The status light of a battery module sits on a circuit board behind a steel front panel and must be seen from outside. This part brings it there.
- The panel is 0.8 mm thick, with a hole of 4 x 2.2 mm, corners 0.5 mm.
- The light source is at the board's front edge, 6.5 mm behind the panel's front face, in line with the hole.
- In cold transport the board comes up to 1.3 mm closer. It must not touch.
- The part goes in from the front and must not fall through. It may stand 1 mm proud.
- One per module, 50,000 a year.

Light has to cross 6.5 mm, but the board needs 1.3 mm of that to move in. The stem therefore ends 4.7 mm behind the panel's face, which leaves a gap of 1.8 mm, or 0.5 mm in the worst cold.

Translucent PC, moulded in a polished tool, carries the light. The stem is straight, 3.8 x 2 mm at the head, with 0.1 mm play all round in the hole and 1 degree of draft toward its end.

A head of 5.1 x 3.7 mm stops it at the panel and covers the hole's edge. It is only 0.5 mm thick. There are no snap hooks; a drop of clear adhesive round the stem is enough for a part this light, and the tool stays a plain two-part one.

CAD program (OpenSCAD, mm):

```openscad
// Light pipe.

$fn = 96;

DRAFT = 1;
PLAY = 0.2;
GRILLE_Y = 3;
SLOT_R = 0.5;
LIGHT_HEAD = [5.1, 3.7, 0.5];
LIGHT = [4, 2.2];  // the panel's hole; the stem is smaller by PLAY
BOARD_FRONT = 9.5;
PIPE_GAP = 1.8;

eps = 0.01;

module head() {
    r = 0.8;
    linear_extrude(LIGHT_HEAD[2])
        offset(r = r) offset(delta = -r)
            square([LIGHT_HEAD[0], LIGHT_HEAD[1]], center = true);
}

// The stem hangs below the head and narrows downwards; its top sinks into the head by eps.
module pipe() {
    length = BOARD_FRONT - GRILLE_Y - PIPE_GAP;
    r = SLOT_R - PLAY / 2;
    x = (LIGHT[0] - PLAY) / 2 - r;
    y = (LIGHT[1] - PLAY) / 2 - r;
    hull()
        for (i = [-1, 1], j = [-1, 1])
            translate([i * x, j * y, -length])
                cylinder(
                    h = length + eps,
                    r1 = r - length * tan(DRAFT),
                    r2 = r + eps * tan(DRAFT)
                );
}

union() {
    head();
    pipe();
}
```
